Where a robot's cable harness is held down, a steel strip 12 mm wide bridges it and leaves a space 36 mm wide and 12.5 mm high over a flat face. The leads in it have thin braids without a jacket and stand 7.3 to 8.3 mm high; one of these parts below and one above must hold them still and keep them off the steel. There are three such places in each robot, so the need is 2,400 a year.

The bundle's height varies by 1 mm, and bare steel would wear the braid. Something soft has to take up both, so I use foam sheet.

Two pads of 3 mm leave 6.5 mm for leads that need 7.3 to 8.3 mm. Each pad is therefore squeezed by 0.4 to 0.9 mm, which grips the leads at either height without crushing them.

The pad is 34 mm long and drops into the 36 mm space with 1 mm at each end. It is 14 mm wide, 1 mm more than the strip on each side, so the strip's cut edges do not touch the leads. Corners are rounded by 1 mm. It is cut by laser, which needs no tool, and glued in place.

The part in CadQuery (millimetres):

```python
"""Saddle pad."""

import cadquery as cq

SADDLE_PAD = (34, 14, 3)  # foam on both sides of the leads, which stand 7.3 to 8.3 high in the 6.5 that it leaves


result = (
    cq.Workplane("XY")
    .box(*SADDLE_PAD, centered=(True, True, False))
    .edges("|Z")
    .fillet(1)
)
```
